Therapists set two sliding cursors, one at each end of a 24 mm long moving block, and read from this piece the hip angle at which each will reverse the machine, from 0 to 120 degrees. From its place at 120 degrees the block's front end stands at s = 133.3 cos(27.3° + a) + √(257² - (133.3 sin(27.3° + a) - 44)²) - 143.3 mm for angle a, and each cursor is pushed 1.2 mm before its switch trips. The piece lies on a flat painted deck, in a space 33 mm wide and 334 mm long that begins 31 mm before s = 0, with 14 mm of height; it is wiped with disinfectant, and 150 are needed yearly.

Printed marks would suffer from daily wiping, so I engrave them 0.3 mm deep in stainless sheet. The same laser cuts the outline. The sheet is 0.8 mm thick and has no holes, so it can be stuck flat to the deck.

The two cursors touch opposite ends of the block, so one row of marks can't serve both. There are two rows of 13, one along each edge. The second is shifted by the block's 24 mm, and each is corrected by the 1.2 mm that the switch needs.

The formula spaces the 10 degree marks unevenly, from about 12 mm near full flexion to 24 mm in mid-stroke. Every 30 degrees has a longer mark, 5.3 mm against 2.8. The strip is 14 mm wide and 276 mm long: 232 of stroke, 24 of block and 10 at each end.

On bare marks, a therapist who counts from the wrong end sets 90 degrees for 30, and nothing tells which row belongs to which cursor. So 0, 30, 60, 90 and 120 are engraved beside the long marks of both rows, 3 mm high and running lengthwise, upright as seen from the first row's side, where the therapist stands. The longest, 120, takes 6.3 mm of the 11 that the closest marks leave. FLEX stands between the first row's 90 and 100, and EXT between the second row's 0 and 10. There are 33 mm free after the first row's 0 and before the second row's 120, but there each name would lie beside the other row's cursor.

The part in FreeCAD (millimetres):

```python
"""Scale."""

import FreeCAD as App
import Part
from FreeCAD import Vector
from math import atan2, cos, degrees, dist, hypot, radians, sin, sqrt

FLEXION_MAX = 120
LINK_Z = 44
LINK_L = 257
TRIP_TRAVEL = 2.4
STRIKER = (32, 24, 22)
SCALE_W = 14
SCALE_T = 0.8
CRANK_ANGLE = 55
CRANK_PIN = (62, 118)
SIDES = (-1, 1)


def polar(r, angle):
    return r * cos(radians(angle)), r * sin(radians(angle))


def crank_pin(flexion):
    """y along the deck and z square to it, from the hip's axis, of the pin that a link joins to the moving block."""
    return polar(hypot(*CRANK_PIN), degrees(atan2(CRANK_PIN[1], CRANK_PIN[0])) + flexion + CRANK_ANGLE - 90)


def carriage_y(flexion):
    y, z = crank_pin(flexion)
    return y + sqrt(LINK_L**2 - (z - LINK_Z) ** 2)


TRAVEL = (carriage_y(FLEXION_MAX), carriage_y(0))
TICK_W, TICK_DEPTH = 0.3, 0.3
LETTER_W, LETTER_H, LETTER_PITCH = 1.6, 3, 2.6  # between the middles of the strokes
LETTER_X, LETTER_GAP = 4, 1.5  # from the strip's middle, and from the mark
ROW_NAMES = {(-1, 100): "FLEX", (1, 10): "EXT"}  # beside these marks, near the end where the row's cursor works
# Strokes through nine points, numbered in threes from the character's lower left to its upper right
STROKES = {"0": "02860", "1": "17", "2": "685302", "3": "6820 35", "6": "860253", "9": "028635", "E": "8602 35", "F": "860 35", "L": "602", "T": "68 17", "X": "08 26"}


def engrave(shape, lines, z):
    ticks = []
    for (x0, y0), (x1, y1) in lines:
        tick = Part.makeBox(dist((x0, y0), (x1, y1)), TICK_W, TICK_DEPTH, Vector(x0, y0 - TICK_W / 2, z - TICK_DEPTH))
        tick.rotate(Vector(x0, y0, z), Vector(0, 0, 1), degrees(atan2(y1 - y0, x1 - x0)))
        ticks.append(tick)
    return shape.cut(ticks[0].multiFuse(ticks[1:]).removeSplitter()).removeSplitter()


def scale_ticks():
    """One for every 10 degrees of flexion, in a row for each cursor: where its face must stand for the limit switch to trip at that angle."""
    rows = [(s * SCALE_W / 2, carriage_y(a) - TRAVEL[0] + y - s * TRIP_TRAVEL / 2, s * (3.5 if a % 30 else 6)) for s, y in zip(SIDES, (0, STRIKER[1])) for a in range(0, FLEXION_MAX + 1, 10)]
    return [[(edge * 0.9, y), (edge - length, y)] for edge, y, length in rows]


def lettering(text, x, y):
    """Strokes of a text about x that runs toward smaller y and ends at y, upright as seen from the first row's side."""
    lines = []
    for k, character in enumerate(reversed(text)):
        for stroke in STROKES[character].split():
            points = [(x + (n // 3 - 1) * LETTER_H / 2, y + k * LETTER_PITCH + (2 - n % 3) * LETTER_W / 2) for n in map(int, stroke)]
            lines += zip(points, points[1:])
    return lines


def scale_lettering():
    """The angle beside each long mark, and the name of each row's cursor."""
    lines = []
    settings = [(s, a) for s in SIDES for a in range(0, FLEXION_MAX + 1, 10)]
    for (s, a), (_, (_, y)) in zip(settings, scale_ticks()):
        text = ROW_NAMES.get((s, a), "" if a % 30 else str(a))
        lines += lettering(text, s * LETTER_X, y + LETTER_GAP)
    return lines


strip = Part.makeBox(SCALE_W, round(TRAVEL[1] - TRAVEL[0]) + STRIKER[1] + 20, SCALE_T, Vector(-SCALE_W / 2, -10, 0))
strip = strip.makeFillet(2, [e for e in strip.Edges if e.BoundBox.ZLength > SCALE_T / 2])
strip = engrave(strip, scale_ticks() + scale_lettering(), SCALE_T)

result = strip
Part.show(result)
```
